This is the splash cover over a washing robot's roller brush. The brush is 160 mm across and 1,200 long. Datum: its axis and mid-length; x forward, y up.

- **Ends:** plates close your part at ±630.5 mm and carry it. Brackets fill the last 32.5 mm before each, behind x = -29; ahead of that only a 2 mm cheek goes on along each plate.
- **Spray bar:** 16 mm thick, at x = 75, y = 73, inside the cover. At mid-length a block sits round it, 22 mm deep, 28 high and 36 long, leaning back 5°. A 13 mm water fitting rises from the block with the same lean, and goes in from outside.
- **Edge sensors:** two, at ±308 mm, sit in front, at least 90 mm ahead of the axis and 52 mm up. Each base has four M3 screws, ±34 mm sideways, 8 and 24 mm above the cover's lower edge, and a 7 mm cable boot on its centre line at 10 mm.

Keep 20 mm off the bristles. Total height must stay under y = 150. Outdoors; 400 a year.

The cover is one long folded sheet, open below, so it needs no seams along its length. I use 1.5 mm 5052: three bends with a 3 mm inside radius stiffen it over 1,261 mm, and it weighs about 1 kg.

The front stands almost upright and starts at x = 93, y = 52. There the inside is 25 mm from the bristles, the closest place. A slope leads up over the spray bar, 1.2 mm clear of its middle block, to a flat roof at y = 127, and a short lip turns down at the back.

At both ends the roof's rear edge and the lip are cut away over 33.5 mm, which clears the brackets by 1 mm. A 30 by 16 mm slot in the slope passes the leaning water fitting.

The front has 4.2 mm holes for M3 clinch nuts, and an 8 mm hole for each cable boot. The laser cuts everything flat. Edges are brushed, and powder coat follows once the end plates are welded on.

CAD program (CadQuery, mm):

```python
"""Hood. x is forward, y up, and z runs along it from mid-length; the brush's axis lies at x = 474, y = 80."""

import cadquery as cq

HOOD_T, HOOD_R, HOOD_END = 1.5, 3, 630.5
HOOD_LIP, HOOD_BACK, HOOD_RIDGE, HOOD_BROW, HOOD_HEM = (439, 183), (445, 207), (513, 207), (563, 168), (567, 132)
INLET_SLOT = (30, 16)
INLET_SLOT_AT = 41
BRACKET_IN = 598
SENSOR_AT = 308
SENSOR_SCREW_X = 34
SENSOR_SCREW_Y = (8, 24)
SENSOR_CABLE_Y = 10
CLINCH = {3: (4.2, 6.3, 1.5), 4: (5.4, 7.9, 2), 5: (6.4, 8.7, 2), 6: (8.7, 11, 4)}  # hole, body, height
SIGNS = (-1, 1)


def folded(corners, t, r, end):
    """Bent sheet, to end either way along z: the metal lies to the left of the line through the corners,
    which turns left at every bend."""
    outer = [cq.Vector(*c) for c in corners]
    ways = [(b - a).normalized() for a, b in zip(outer, outer[1:])]
    lefts = [cq.Vector(-w.y, w.x) for w in ways]
    bends = [p + (a + b) * (t / (1 + a.dot(b))) for p, a, b in zip(outer[1:], lefts, lefts[1:])]
    inner = [outer[0] + lefts[0] * t, *bends, outer[-1] + lefts[-1] * t]

    sheet = cq.Workplane("XY").polyline([p.toTuple()[:2] for p in outer + inner[::-1]]).close().extrude(end, both=True)
    for points, radius in ((inner, r), (outer, r + t)):
        for p in points[1:-1]:
            sheet = sheet.edges(cq.selectors.NearestToPointSelector(p.toTuple())).fillet(radius)
    return sheet


HOOD_FACE = cq.Plane(
    origin=(*HOOD_HEM, 0),
    xDir=(0, 0, -1),
    normal=(HOOD_BROW[1] - HOOD_HEM[1], HOOD_HEM[0] - HOOD_BROW[0], 0),
)  # the hood's front
SENSOR_SCREWS = [(s * SENSOR_SCREW_X, y) for s in SIGNS for y in SENSOR_SCREW_Y]

hood = folded([HOOD_HEM, HOOD_BROW, HOOD_RIDGE, HOOD_BACK, HOOD_LIP], HOOD_T, HOOD_R, HOOD_END)

# the lip is notched round the brackets
notches = (
    cq.Workplane("XY")
    .pushPoints([(HOOD_BACK[0] - 15, HOOD_BACK[1], s * HOOD_END) for s in SIGNS])
    .box(20, 60, 2 * (HOOD_END - BRACKET_IN + 1), centered=(False, True, True))
)
hood = hood.cut(notches)

slope = (cq.Vector(*HOOD_BROW) - cq.Vector(*HOOD_RIDGE)).normalized()
inlet = cq.Plane(
    origin=cq.Vector(*HOOD_RIDGE) + slope * INLET_SLOT_AT,
    xDir=slope,
    normal=cq.Vector(-slope.y, slope.x, 0),
)
hood = hood.cut(cq.Workplane(inlet).slot2D(*INLET_SLOT).extrude(-2 * HOOD_T))

screws = (
    cq.Workplane(HOOD_FACE)
    .pushPoints([(s * SENSOR_AT + x, y) for s in SIGNS for x, y in SENSOR_SCREWS])
    .circle(CLINCH[3][0] / 2)
    .extrude(-2 * HOOD_T)
)
leads = (
    cq.Workplane(HOOD_FACE)
    .pushPoints([(s * SENSOR_AT, SENSOR_CABLE_Y) for s in SIGNS])
    .circle(8 / 2)  # sensor lead
    .extrude(-2 * HOOD_T)
)
hood = hood.cut(screws).cut(leads)

result = hood
```
